- Draws a folding drone arm shut: it ties a hand lever to a hook on the frame.
- Datum: x from the nose bolt toward the lever's pin, y away from the arm.
- Nose: 5 mm bolt at (0, 0) through an eccentric 35 mm long, which must sit between the link's sides.
- Lever: 5 mm rivet at (96, 0). The lever is 34.4 mm wide there, begins at x 67 and turns 112° about the rivet.
- A 4 mm rider pin crosses at (50, −1) and slides on a ramp that reaches y 11.2.
- The frame's hook, 24 mm wide, reaches y 7 beside the nose.
- Pull: 1 kN, locked and opened daily.
- Rain, dust and spray chemicals.
- 120,000 a year.

The pull must pass on both sides of hook, ramp and lever, so the link is a channel: two cheeks 35 mm apart inside, joined by a web. Stamping it from 2 mm stainless 304 in a progressive die suits 120,000 a year, and the steel survives the chemicals even where its paint is chipped.

The web's inner face lies at y 12, 0.8 mm above the ramp. It stops at x 58, and from there two separate cheeks run on, so the lever can swing between them. These cheeks are 12 mm high. Beside a 5.2 mm hole, 6.8 mm remains on each, so 1,000 N makes 1,000 / (2 × 2 × 6.8) = 37 MPa. The web keeps the cheeks parallel when the nose bolt clamps the eccentric between them.

The model, in build123d:

```python
"""Lock link. A channel along x from the nose bolt, its web uppermost: z here is the brief's y, and y runs across the link."""

import math
from build123d import *

DRAFT = 1.5
LOCK_NOSE = (-12, 40)
LOCK_PIN = (84, 40)
LOCK_RIDER = (38, 39)
RIDER_D = 4
LINK_SHEET, LINK_HALF, LINK_WEB = 2, 17.5, 12
ADD, CUT, KEEP = Mode.ADD, Mode.SUBTRACT, Mode.INTERSECT
Z = Vector(0, 0, 1)


def sin(angle):
    return math.sin(math.radians(angle))


def tan(angle):
    return math.tan(math.radians(angle))


def corner_arc(before, corner, after, radius):
    """Start, middle and end of the arc that rounds a corner."""
    a, b = (before - corner).normalized(), (after - corner).normalized()
    half = a.get_angle(b) / 2
    return corner + a * (radius / tan(half)), corner + (a + b).normalized() * (radius / sin(half) - radius), corner + b * (radius / tan(half))


def outline(points, radius, inset=0.0):
    """Sketch of an anticlockwise polygon with round corners; a third number is that corner's own radius."""
    corners = [Vector(*p[:2]) for p in points]
    moved, radii = [], []
    for k, corner in enumerate(corners):
        a, b = (corner - corners[k - 1]).normalized(), (corners[(k + 1) % len(corners)] - corner).normalized()
        moved.append(corner + Z.cross(a + b) * (inset / (1 + a.dot(b))))
        radii.append(max((points[k][2] if len(points[k]) > 2 else radius) - inset * math.copysign(1, a.cross(b).Z), 0.6))
    arcs = [corner_arc(moved[k - 1], p, moved[(k + 1) % len(moved)], radii[k]) for k, p in enumerate(moved)]
    return Face(Wire([e for k, arc in enumerate(arcs) for e in (Edge.make_line(arcs[k - 1][2], arc[0]), Edge.make_three_point_arc(*arc))]))


def rect(x0, x1, y0, y1, radius, inset=0.0):
    (x0, x1), (y0, y1) = sorted((x0, x1)), sorted((y0, y1))
    return outline([(x0, y0), (x1, y0), (x1, y1), (x0, y1)], radius, inset)


def polygon(points):
    return Face(Wire.make_polygon([Vector(*p) for p in points]))


def pad(sketch, start, end, on=Plane.XY, draft=DRAFT, mode=ADD):
    """Extrudes a sketch between two heights over a plane; it narrows from start to end by the draft."""
    sketch = sketch if sketch.normal_at().Z > 0 else -sketch
    prism = extrude(sketch, abs(end - start), taper=draft, mode=Mode.PRIVATE).solid()
    add(on.location * Pos(0, 0, start) * (prism if end > start else prism.mirror(Plane.XY)), mode=mode)


def posts(spots, d, start, end, on=Plane.XY, draft=DRAFT, mode=ADD):
    """A pattern of round bosses, or cored holes, d across at start."""
    top = d / 2 - abs(end - start) * tan(draft)
    post = revolve(polygon([(0, 0, start), (d / 2, 0, start), (top, 0, end), (0, 0, end)]), Axis.Z, mode=Mode.PRIVATE).solid()
    add([on.location * Pos(*at) * post for at in spots], mode=mode)


def rod(d, start, end, on=Plane.XY, at=(0, 0), mode=ADD):
    posts([at], d, start, end, on, 0, mode)


SIDE = Plane.XZ
LINK_LENGTH = math.dist(LOCK_NOSE, LOCK_PIN)
LINK_EYE, LINK_WEB_END = 6, 58
LINK_RIDER = (LOCK_RIDER[0] - LOCK_NOSE[0], LOCK_RIDER[1] - LOCK_NOSE[1])

t, outer, top = LINK_SHEET, LINK_HALF + LINK_SHEET, LINK_WEB + LINK_SHEET
with BuildPart() as link:
    pad(rect(-outer, outer, -20, top, 2 * t), -LINK_EYE, LINK_LENGTH + LINK_EYE, Plane.YZ, draft=0)
    pad(rect(-outer, outer, -30, top, 2 * t, t), -10, 110, Plane.YZ, draft=0, mode=CUT)
    pad(outline([(-LINK_EYE, -LINK_EYE, 5), (LINK_LENGTH + LINK_EYE, -LINK_EYE, 5), (LINK_LENGTH + LINK_EYE, LINK_EYE, 5),
                 (LINK_WEB_END, LINK_EYE, 1.5), (LINK_WEB_END, 20), (-LINK_EYE, 20)], 1), -30, 30, SIDE, draft=0, mode=KEEP)
    posts([(0, 0), (LINK_LENGTH, 0)], 5.2, -30, 30, SIDE, draft=0, mode=CUT)
    rod(RIDER_D + 0.1, -30, 30, SIDE, LINK_RIDER, CUT)

result = link.part
```
